Main spring of a balancer that carries hand tools. Its inner end stands still while its outer end turns with the rope drum.

- Torque at the lowest setting: 3.8 N m, rising to 7.0 N m over 3.93 turns.
- Torque at the highest setting: 6.8 N m, rising to 10.1 N m over the same turns.
- Inner end: arbor Ø29.5 mm, with a slot 2.5 mm wide that lies 4.3 to 6.8 mm beside the centre line. Its floor is 8.7 mm from the axis and its leading edge is rounded to R4.3.
- Outer end: pin Ø9.5 mm, parallel to the axis, at R66.4.
- Room: round case, inside R69, with a lobe of R8.5 about the pin; 47 mm along the axis.
- Fall arrest: a quarter turn before the outer end, the Ø10 mm head of a safety pin reaches through the case wall in to R63.5. The working spring stays clear of it; a slack or broken one must push it out by 4 mm, which stops the drum.
- Greased, indoors, many full strokes a day; 20,000 a year.

Both settings ask for about 0.83 N m a turn, with 12 turns of winding at the top. I coil it from spring steel strip, 1.0 × 46 mm and 5.95 m long, which gives 2π × 206,000 × 46 / (12 × 5,950) = 834 N mm a turn.

The width uses the room and leaves 0.5 mm on each side. At 10.1 N m the stress is 6 × 10,100 / 46 = 1,320 MPa. That is high for steady full strokes, so life at the top setting has to be tested.

The strip fills 5,950 mm² of the 14,300 mm² between arbor and case, which leaves it room to wind. With 5 turns of preload it lies in 23 coils, the outermost 2.7 mm clear of the safety pin's head. The outer 40% of the strip is coiled to a free radius of 78 to 86 mm, wider than the case, so that it spreads against the head when the spring is slack or broken.

At the inner end a short tang turns into the arbor's slot over a 4.8 mm bend, which lies on the slot's rounded edge. At the outer end a hook of 185° goes round the pin with 0.15 mm of play. Neither end needs a hole, which would weaken the strip.

CAD program (CadQuery, mm):

```python
"""Spiral spring. From the tang in the arbor, clockwise out to the hook round the pin in the case."""

import math

import cadquery as cq

STRIP_T, STRIP_W = 1, 46
ARBOR_R, TANG_R, TANG_L, END_HOOK_R, END_HOOK_ANGLE = 14.75, 4.8, 1, 5.4, 185
COIL_STEPS = [0] + [1.6] * 4 + [1.15] * 22 + [0.7] * 19  # growth of the radius at each half turn
COIL_RADII = [ARBOR_R + 0.55 + sum(COIL_STEPS[:k + 1]) for k in range(len(COIL_STEPS))]

start_y = TANG_R + TANG_L - COIL_RADII[0]
line = (
    cq.Workplane("XY")
    .moveTo(TANG_R, start_y)
    .lineTo(TANG_R, start_y - TANG_L)
    .tangentArcPoint((-TANG_R, -TANG_R))
)
for k, radius in enumerate(COIL_RADII):
    line = line.tangentArcPoint((0, 2 * radius if k % 2 == 0 else -2 * radius))
hook_end = math.radians(90 + END_HOOK_ANGLE)
line = line.tangentArcPoint((END_HOOK_R * math.cos(hook_end), END_HOOK_R * (math.sin(hook_end) - 1)))

result = (
    cq.Workplane("XZ", origin=(TANG_R, start_y, STRIP_W / 2))
    .rect(STRIP_T, STRIP_W)
    .sweep(line, transition="transformed")
)
```
